Contents slide against this wall when a rack drawer is slammed shut with 22.7 kg inside. It closes the rear of a box of 1 mm sheet, 405.6 mm wide outside. Taking depths from the faceplate's back and heights from the fixed housing's lower edge, the box's floor and sides end 366 mm back, the floor's underside is 3.3 mm up and the sides' top edges are at 211 mm. Ball slides run along both sides, from 9 to 39 mm up, leaving 1.5 mm between themselves and the box; they are screwed to seats embossed outward in its sides, the rearmost of which end 347.5 mm back. With the drawer shut, the housing's back stands 385.5 mm back, and a foot along its lower edge comes forward to 374.5 mm. Nothing may hang lower than 1 mm up. The yearly number is 3,000.

To hold against slammed contents, the wall is tied to the box on three edges and stiffened on the fourth. It is 1 mm DC01, laser-cut, folded, spot welded and then coated with the box.

Three tabs on each side, 25 mm high, wrap round the outside of the box and reach forward to 348 mm. Outside, they take no storage width, and both welding electrodes can reach them. The lowest tab, from 7.5 to 32.5 mm up, passes behind the slide, where 1 mm of sheet leaves 0.5 mm clear.

A flange 394 mm wide goes under the floor in the same way; its underside is 2.3 mm up. The top edge turns rearward by 10 mm to stiffen the free edge, and ends 378 mm back, 7.5 mm short of the housing's back. The wall's own rear face, at 368 mm, clears the foot by 6.5 mm.

CAD program (OpenSCAD, mm):

```openscad
// Rear wall.

$fn = 96;

SLEEVE_T = 1.5;
SLEEVE_W = 438;
SLIDE_T = 12.7;
SLIDE_GAP = SLIDE_T + 0.5;  // on bare metal, so 13.06 once both seats are coated
FACE_T = 2.3;
FACE_LOW = 1;  // the drawer runs this far above the sleeve's lower edge, clear of the unit below
FLOOR_Z = FACE_LOW + FACE_T;
BOX_TOP = 211;
BOX_T = 1;
BOX_D = 368;
PAD_H = 1.5;
BOX_W = SLEEVE_W - 2 * (SLEEVE_T + SLIDE_GAP + PAD_H);
RIM_W = 11;
LAP = 20;  // reach of the welded flanges and of the faceplate's fold under the floor
FOOT_W = 394;  // flanges along the end walls
TAB_H = 25;
TAB_ZS = [20, 106, 192];  // tabs of the rear wall

t = BOX_T;
x = BOX_W / 2;

// points of a quarter bend about c, from angle a to angle b
function bend(c, r, a, b) =
    let (n = $fn / 4)
    [for (i = [0 : n]) let (w = a + (b - a) * i / n) c + r * [cos(w), sin(w)]];

module wall() {
    translate([-x + t, BOX_D - t, FLOOR_Z + t])
        cube([BOX_W - 2 * t, t, BOX_TOP - FLOOR_Z - 3 * t]);
}

// tabs round the sides
module tab() {
    c = [x - t, BOX_D - 2 * t];
    linear_extrude(TAB_H, center = true)
        polygon(concat(
            [[x - 2 * t, BOX_D]],
            bend(c, 2 * t, 90, 0),
            [[x + t, BOX_D - LAP], [x, BOX_D - LAP]],
            bend(c, t, 0, 90),
            [[x - 2 * t, BOX_D - t]]
        ));
}

// flange under the floor, and top flange
module flanges() {
    low = [BOX_D - 2 * t, FLOOR_Z + t];
    high = [BOX_D + t, BOX_TOP - 2 * t];
    rotate([90, 0, 90])
        linear_extrude(FOOT_W, center = true)
            polygon(concat(
                [[BOX_D - LAP, FLOOR_Z - t]],
                bend(low, 2 * t, -90, 0),
                bend(high, t, 180, 90),
                [[BOX_D - t + RIM_W, BOX_TOP - t], [BOX_D - t + RIM_W, BOX_TOP]],
                bend(high, 2 * t, 90, 180),
                bend(low, t, 0, -90),
                [[BOX_D - LAP, FLOOR_Z]]
            ));
}

union() {
    wall();
    for (z = TAB_ZS, side = [0, 1])
        translate([0, 0, z])
            mirror([side, 0, 0])
                tab();
    flanges();
}
```
